- It sets the spring load on a valve's seal, once at assembly, while a force gauge shows the load: 1,010 N.
- All distances run forwards from the rear face of the aluminium body that it screws into.
- Body: thread 20 × 1 from 0 to 11.5, a relief to 14, then a bore of 17.
- Thrust bearing: 8 × 16 × 5, with its rear face at 13 when the load is right. The springs yield 1.04 mm up to that load.
- Shaft: 7.96 across, passes through the middle and turns by 60° at each switching. The nut guides its rear part.
- Coupling on the shaft: its front face is 3.5 behind the datum. It's fitted after the load is set.
- A brass-tipped set screw bears on the nut's thread at 5 and locks it.
- Greased; 3,000 a year.

The nut is also a plain bearing, so it is phosphor bronze, with an 8 mm bore for the 7.96 mm shaft. Thread, bore and thrust face are turned in one chucking, which keeps the face square to the thread and the springs evenly loaded.

The thread section is 9 mm long, from 0.5 to 9.5 in the body, and lies under the lock screw. Its full part of 7.6 mm carries 1,010 N at about 4 MPa in shear. One turn moves the nut 1 mm, nearly the springs' whole travel, so 10° changes the load by about 27 N.

Ahead of the thread, a nose of 16 mm reaches into the body's relief to the bearing and matches its diameter. At the rear, a hexagon 16 mm across flats and 3 mm long stands about 2.5 mm out of the body for a spanner, and stays 1 mm clear of the coupling.

The part in CadQuery (millimetres):

```python
"""Loading nut.

z runs forwards from the nut's rear face, which stands 2.5 mm behind the body's rear face when the load is right.
"""

import math

import cadquery as cq

JOURNAL_BORE = 8
LOAD_D = 20
LOADER_L, LOADER_AF, LOADER_HEX_L, LOADER_THREAD_L, LOADER_NOSE_D = 15.5, 16, 3, 9, 16

LOADER_SHOULDER = LOADER_HEX_L + LOADER_THREAD_L
LOADER_OUTLINE = [(LOADER_AF / 2, 0), (LOAD_D / 2 - 0.7, 0.7), (LOAD_D / 2 - 0.7, LOADER_HEX_L), (LOAD_D / 2, LOADER_HEX_L + 0.7),
                  (LOAD_D / 2, LOADER_SHOULDER - 0.7), (LOAD_D / 2 - 0.7, LOADER_SHOULDER), (LOADER_NOSE_D / 2, LOADER_SHOULDER), (LOADER_NOSE_D / 2, LOADER_L)]

hex_flats = (
    cq.Workplane("XY")
    .circle(LOAD_D / 2)
    .polygon(6, LOADER_AF / math.cos(math.pi / 6))
    .extrude(LOADER_HEX_L)
)

nut = (
    cq.Workplane("XZ")
    .polyline([(JOURNAL_BORE / 2, 0), *LOADER_OUTLINE, (JOURNAL_BORE / 2, LOADER_L)])
    .close()
    .revolve(360, (0, 0, 0), (0, 1, 0))
    .cut(hex_flats)
)

result = nut
```
